A telescopic boom's cylinder lies along the top of a box tube, and its closed end needs an anchor there. Work from the tube's centreline. The tube is 160 mm wide and 200 mm high, with 16 mm corner radii. A 12 mm steel cheek is welded to each side, with its top edge 85 mm up. The cylinder's axis is 142 mm up, and its end, 76 mm across, has an M20 thread for one bolt. A sheet cover leaves room up to 190 mm. The cylinder pushes and pulls along the tube with up to 39 kN. One anchor goes into each of 60 booms a year.

The force acts 42 mm above the tube's top and tries to fold the anchor over: 39 kN × 42 mm = 1.64 kN·m. A 20 mm plate, 183 mm wide at that level, has a section modulus of 12.2 cm³, so it sees 134 MPa. S355 is ample.

A flat plate across the tube does the job, laser-cut with no bends. Its underside is cut to the tube's outline with 0.15 mm of play, including the rounded corners. The two short legs reach down past those corners and stand on the cheeks' top edges. The welds then spread the load to the tube and both cheeks.

Above 112 mm the sides slope in to a top 76 mm wide before rounding, at 182 mm, which stays under the cover. A 22 mm hole on the cylinder's axis takes the M20 bolt, and the cylinder's end seats flat against the plate. That end reaches down to 4 mm above the tube, so the weld at the plate's foot on that side must be dressed down to 3 mm high over its middle 40 mm before the cylinder is bolted on.

The part in build123d (millimetres):

```python
"""Top ram lug. Stands on the edges of both cheeks.

Drawn lying flat: x runs across the tube, y up from its centreline, and z through the plate's thickness.
"""

from math import radians, sin, tan
from build123d import *

def span(middle, size):
    return middle - size / 2, middle + size / 2


def on_z(z, spots):
    return [(u, v, z) for u, v in spots]


UP = (0, 0, 1)
CUT = Mode.SUBTRACT
CLEAR = {3: 3.4, 4: 4.5, 5: 5.5, 6: 6.6, 8: 9, 10: 11, 12: 13.5, 16: 17.5, 20: 22, 24: 26}
TUBES = ((160, 200, 90, 2700), (120, 160, 110, 2800), (80, 120, 150, 2920))
TUBE_WALL = 8
CHEEK_T = 12
TIP_T = 20
TOP_RAM_Z = 142


def outline(*corners):
    """A face through corners (u, v) or (u, v, radius)."""
    points, ends, edges = [Vector(c[0], c[1]) for c in corners], [], []
    for k, (corner, p) in enumerate(zip(corners, points)):
        r = corner[2] if len(corner) > 2 else 0
        u, v = (points[k - 1] - p).normalized(), (points[(k + 1) % len(points)] - p).normalized()
        half = radians(u.get_angle(v)) / 2
        ends.append((p + u * (r / tan(half)), p + (u + v).normalized() * (r / sin(half) - r), p + v * (r / tan(half))) if r else (p, None, p))
    for (start, middle, end), following in zip(ends, ends[1:] + ends[:1]):
        if middle is not None:
            edges.append(Edge.make_three_point_arc(start, middle, end))
        if (following[0] - end).length > 1e-6:
            edges.append(Edge.make_line(end, following[0]))
    face = Face(Wire(edges))
    return face if face.normal_at().Z > 0 else -face


def both_sides(*corners):
    """Half a symmetric line, followed by its mirror image about u = 0."""
    return [*corners, *((-c[0], *c[1:]) for c in corners[::-1])]


def panel(u, v, radius=0):
    """A rectangle over two spans; a plain number is a size about zero."""
    (u0, u1), (v0, v1) = (s if isinstance(s, tuple) else span(0, s) for s in (u, v))
    return outline((u0, v0, radius), (u1, v0, radius), (u1, v1, radius), (u0, v1, radius))


def along_z(face, start, end, mode=Mode.ADD):
    """Extrudes a sketch in (x, y)."""
    extrude(Plane.XY.offset(start) * face, end - start, dir=UP, mode=mode)


def drill(d, spots, way, depth, mode=CUT):
    """A hole from each spot."""
    add([Solid.make_cylinder(d / 2, depth, Plane(origin=spot, z_dir=way)) for spot in spots], mode=mode)


def cut_plate(shape, thickness, *holes):
    """A flat plate on z = 0; holes are windows, or (diameter, spots)."""
    with BuildPart() as plate:
        along_z(shape, 0, thickness)
        for hole in holes:
            if isinstance(hole, Face):
                along_z(hole, 0, thickness, CUT)
            else:
                drill(hole[0], on_z(0, hole[1]), UP, thickness)
    return plate.part


def tube_saddle(*corners):
    """A plate's outline, less the outer tube that it straddles."""
    return outline(*both_sides(*corners)) - panel(TUBES[0][0] + 0.3, TUBES[0][1] + 0.3, 2 * TUBE_WALL)


cheek = TUBES[0][0] / 2 + CHEEK_T - 0.5

result = cut_plate(tube_saddle((cheek, 85), (cheek, 112), (38, TOP_RAM_Z + 40, 20)), TIP_T, (CLEAR[20], [(0, TOP_RAM_Z)]))
```
